Crews reach the circuit board of a sewer robot through an opening of 80 mm across by 88 mm along, its corners rounded to 10 mm, in the roof of its housing, and this part closes it against sewage outside and gas at up to 0.5 bar inside. The roof is flat and 120 mm wide, and ends 70 mm behind the opening's middle; from that middle, M5 threads 10 mm deep lie 54.5 mm to each side, at 0 and 51 mm ahead and behind. The part also carries a motor's cable socket, M16 × 1.5, 28 mm ahead of the middle, and a relief valve, M10 × 1, 28 mm behind it.

A flat plate does this job, milled from 6061 and anodised like the housing it lies on. It is 120 × 116 mm, as wide as the roof, so no edge overhangs its sides.

The seal is a 2 mm O-ring in a groove in the underside, 5 mm outside the opening. Its corners have a radius of 14 mm, so that the cord lies in them without kinking. The six screws stand outside the seal, so their holes need no sealing of their own. At 0.5 bar the gas lifts the plate with 90 × 98 × 0.05 = 441 N, or 74 N a screw.

Strength would allow a thinner plate. The socket sets the thickness: 8 mm gives its M16 × 1.5 thread five turns. M5 × 16 screws then reach 8 mm into the roof.

The part in build123d (millimetres):

```python
"""Hatch."""

import math
from build123d import *

METRIC = {2: (0.4, 3.8, 1.5, 2.2, 4.4), 3: (0.5, 5.5, 2.5, 3.4, 6), 4: (0.7, 7, 3, 4.5, 8), 5: (0.8, 8.5, 4, 5.5, 9.5), 6: (1, 10, 5, 6.6, 11), 8: (1.25, 13, 6, 9, 15), 10: (1.5, 16, 8, 11, 18)}
GROOVES = {1.5: (2.1, 1.15), 2: (2.7, 1.55)}  # ISO 3601, by cord: width, depth
RIDGE_X = 60
HATCH_LENGTH = 116
HATCH_THICK = 8
HATCH_OPENING = (80, 88)
HATCH_SCREWS = [(x, y) for x in (-54.5, 54.5) for y in (-51, 0, 51)]
HATCH_SOCKET, HATCH_RELIEF = -28, 28
Z = Vector(0, 0, 1)
CUT = Mode.SUBTRACT


def seats(points, normal):
    """Places whose z points out of the work."""
    return [Location(Plane(p, z_dir=normal)) for p in points]


def on_top(points, z):
    return seats([(x, y, z) for x, y in points], Z)


def slab(xs, ys, zs, radius=0, mode=Mode.ADD):
    with BuildSketch(Plane.XY.offset(zs[0])) as outline:
        with Locations((sum(xs) / 2, sum(ys) / 2)):
            RectangleRounded(xs[1] - xs[0], ys[1] - ys[0], radius) if radius else Rectangle(xs[1] - xs[0], ys[1] - ys[0])
    extrude(outline.sketch, zs[1] - zs[0], dir=Z, mode=mode)


def either(half):
    return -half, half


def half_section(points):
    """A face in the XZ plane through (radius, z) points; a pair of points is an arc through the first to the second."""
    with BuildSketch(Plane.XZ) as section:
        with BuildLine():
            last = points[0]
            for step in (*points[1:], points[0]):
                if isinstance(step[0], tuple):
                    ThreePointArc(last, *step)
                    last = step[1]
                elif math.dist(last, step) > 1e-6:
                    Line(last, step)
                    last = step
        make_face()
    return section.sketch


def turned(*points, mode=Mode.ADD):
    revolve(half_section(points), Axis.Z, mode=mode)


def holes(places, *points):
    """Holes of this (radius, depth) profile."""
    with BuildPart() as tool:
        turned((0, 0), *[(r, -depth) for r, depth in points], (0, -points[-1][1]))
    with Locations(*places):
        add(tool.part, mode=CUT)


def drill(places, d, depth):
    holes(places, (d / 2, 0), (d / 2, depth))


def screw_holes(places, size, depth, sink=0, across=None):
    clear, head = METRIC[size][3] / 2, (across or METRIC[size][4]) / 2
    holes(places, *([(head, 0), (head, sink)] if sink else []), (clear, sink), (clear, depth))


def rounded_track(xs, ys, radius):
    with BuildSketch() as track:
        with Locations((sum(xs) / 2, sum(ys) / 2)):
            RectangleRounded(xs[1] - xs[0], ys[1] - ys[0], radius)
    return track.sketch


def hatch_track(g=0):
    return rounded_track(either(HATCH_OPENING[0] / 2 + 5 + g), either(HATCH_OPENING[1] / 2 + 5 + g), 14 + g)


def seal_groove(track, cord, z, way=-1):
    wide, deep = GROOVES[cord]
    extrude(Pos(0, 0, z) * (track(wide / 2) - track(-wide / 2)), deep, dir=Z * way, mode=CUT)


with BuildPart() as hatch:
    slab(either(RIDGE_X), either(HATCH_LENGTH / 2), (0, HATCH_THICK), 6)
    seal_groove(hatch_track, 2, 0, 1)
    screw_holes(on_top(HATCH_SCREWS, HATCH_THICK), 5, HATCH_THICK)
    drill(on_top([(0, HATCH_SOCKET)], HATCH_THICK), 16, HATCH_THICK)  # M16 x 1.5, for the motor's cable socket
    drill(on_top([(0, HATCH_RELIEF)], HATCH_THICK), 10, HATCH_THICK)  # M10 x 1

result = hatch.part
```
